Opening a 400 A, 500 V fuse switch under load draws an arc between each upper contact and the fuse's blade; four of these parts, stacked 3.1 mm apart in each of three plastic chutes, must draw the arc in, split it and cool it. Measured up from the link's middle, the contact lies behind them from 41.4 to 66.4 mm, and the 6 mm thick blade swings out through them with its end at 74.4 mm at most; the chute is 21.5 mm wide at 42 mm and open at its top, 87 mm up, where the parts are pushed in for good. Grooves in its side walls guide them: these end 70 mm up, where they are 1.52 mm high and 24.4 mm apart over their floors, and widen upward by 0.6 degrees a side; the yearly need is 240,000.

Steel attracts an arc, so the plate is DC01 sheet, blanked in one piece and zinc plated; at 240,000 a year it should need no further forming.

It is a fork. The slot is 10 mm wide and passes the blade with 2 mm on each side. Its legs reach down to 42.2 mm, so the arc starts under them along nearly the whole contact and is drawn up into the slot. The slot's end rises to a point at 77.5 mm and clears the corners of the blade's end by 1.1 mm.

Above 70 mm the plate widens to a head whose shoulders stop on the grooves' ends. The head's flanks follow the 0.6 degree slope with 0.04 mm of interference, and a 0.25 mm barb on each side bites into the plastic, so no fastener is needed. The legs measure 21.1 mm over all and pass the chute's narrow end. At 1.52 mm thick, the plates leave gaps of 1.58 mm that split the arc.

The part in build123d (millimetres):

```python
"""Arc plate."""

from math import radians, tan
from build123d import *

ADD = Mode.ADD
DRAFT = 0.6
PLAY = 0.2
ARC_T = 1.52
ARC_W = 24.4
ARC_Y = (42, 81)
ARC_SEAT = 70
ARC_SLOT = 10
ARC_BARB = 0.25  # bites into the chute's groove


def outline(*corners):
    """A face through corners; four numbers are an arc, through the first two to the last two."""
    edges, here = [], corners[0]
    for to in (*corners[1:], corners[0]):
        edges.append(Edge.make_line(here, to) if len(to) == 2 else Edge.make_three_point_arc(here, to[:2], to[2:]))
        here = to[-2:]
    face = Face(Wire(edges))
    return face if face.normal_at().Z > 0 else -face


def twin(*corners):
    """A face that is symmetric about x = 0, from its right half."""
    return outline(*corners, *[(-x, y) for x, y in reversed(corners) if x])


def raised(shape, zs, mode=ADD, draft=0):
    """A plan outline extruded from one z to another."""
    return extrude(Pos(Z=zs[0]) * shape, zs[1] - zs[0], taper=draft, mode=mode)


def arc_plate_half():
    (low, top), edge, slot = ARC_Y, ARC_W / 2 + 0.04, ARC_SLOT / 2
    flank = lambda y, proud=0: (edge + (y - ARC_SEAT) * tan(radians(DRAFT)) + proud, y)
    barb = [flank(top - 6), flank(top - 4, ARC_BARB), flank(top - 3.9)]
    return [(0, top - 3.5), (slot, top - 6.5), (slot, low + PLAY), (edge - 1.7, low + PLAY), (edge - 1.7, ARC_SEAT), flank(ARC_SEAT), *barb, flank(top)]


with BuildPart() as plate:
    raised(twin(*arc_plate_half()), (0, ARC_T))

result = plate.part
```
